The yoke joins two folding blades to a drone's main motor. Origin: rotor axis, on the motor's top face; blades lie along y.
- Motor: a 12 mm pilot, 2 high, and four M3 threads at (±8.1, ±8.1).
- Blades: turn on 8 mm tubular pivots at y ±35.5, clamped by M4 screws from above. The root is 10 mm thick with flanks 9 mm from the pivot, its end corners within 10 mm. A heel reaches 16.2 mm from the pivot, starting 1.8 mm above the root's underside.
- A 0.5 mm washer lies under and over each root, with 0.1 mm of play. A top plate closes the stack on the same screws.
- Blades fold 90 degrees each way and must stop there.
- 47 N thrust, 2,200 rpm, 42 g a blade, mass centre about 180 mm out.
- 100 a year.

Each blade pulls outwards with 0.042 x 0.18 x 230² = 400 N, and its 23.5 N of lift, some 240 mm beyond the pivot, bends the yoke with about 5.6 N m. Beside the tapped hole at least 9.2 mm of metal remains, 8.5 mm deep. Even without help from the top plate that gives about 50 MPa, well within 6061-T6.

I mill it from flat bar, with pilot bore and pivot seats cut in one set-up so that the rotor runs true. The pivots sit 2 mm deep, and their M4 threads lie below.

The centre block stands 19.6 mm high, exactly root, washers and play above the arms, and ends at y ±19 to clear the heels. Beside it stay low ears, 2 mm high, hollowed to 12.5 mm radius round each pivot. A spread blade's corners turn freely inside; a folded blade's flank lands on the ear.

CAD program (CadQuery, mm):

```python
"""Hub yoke."""

import cadquery as cq

sides = (-1, 1)  # left, right
clear = {2: 2.4, 2.5: 2.9, 3: 3.4, 4: 4.5}  # clearance holes
hub_holes = [(a * 8.1, b * 8.1) for a in sides for b in sides]  # 4 x M3 on a 23 circle
hub_bore = 12
yoke_t = 8.5
keel_h = 6.5
yoke_block = 19
hub_corners, keel_corners = [(13.5, 20), (7, 45)], [(12, 12), (5, 42.5)]
blade_y, root_t, root_half, washer_t = 35.5, 10, 9, 0.5
blade_play = 0.1
yoke_h = yoke_t + root_t + 2 * washer_t + blade_play
ear_h = 2
pivot_d = 8
pivot_seat = 2
lead_in = 0.3

pivots = [(0, s * blade_y) for s in sides]


def both(points):
    """A half outline and its mirror image across the first axis."""
    return [*points, *((x, -y) for x, y in reversed(points))]


def hub_prism(quarter, z0, z1):
    points = both([*quarter, *((-x, y) for x, y in reversed(quarter))])
    return (
        cq.Workplane("XY", origin=(0, 0, z0))
        .polyline(points)
        .close()
        .extrude(z1 - z0)
        .edges("|Z")
        .fillet(4)
    )


def end_centres(y):
    """Centres of the two areas that reach from y out to 50."""
    return [(0, s * (y + 50) / 2) for s in sides]


bottom = cq.Workplane("XY").workplane(invert=True)
seat = cq.Workplane("XY", origin=(0, 0, yoke_t))
ear_top = cq.Workplane("XY", origin=(0, 0, yoke_t + ear_h))
blade_in = blade_y - root_half

yoke = hub_prism(keel_corners, 0, keel_h).union(hub_prism(hub_corners, keel_h, yoke_h))

yoke = (
    yoke.copyWorkplane(ear_top)
    .pushPoints(end_centres(yoke_block))
    .rect(40, 50 - yoke_block)
    .cutBlind(yoke_h - yoke_t - ear_h)
    .copyWorkplane(seat)
    .pushPoints(end_centres(blade_in))
    .rect(40, 50 - blade_in)
    .cutBlind(yoke_h - yoke_t)
    .copyWorkplane(seat)
    .pushPoints(pivots)
    .circle(25 / 2)
    .cutBlind(ear_h)  # leaves the ears that stop a folded blade
)

yoke = (
    yoke.copyWorkplane(seat)
    .pushPoints(pivots)
    .cskHole(4, pivot_d + 2 * lead_in, 90)
    .copyWorkplane(seat)
    .pushPoints(pivots)
    .hole(pivot_d, pivot_seat)
)

result = (
    yoke.copyWorkplane(bottom)
    .pushPoints(hub_holes)
    .hole(clear[3])
    .copyWorkplane(bottom)
    .pushPoints([(0, 0)])
    .cskHole(hub_bore, hub_bore + 2 * lead_in, 90)
)
```
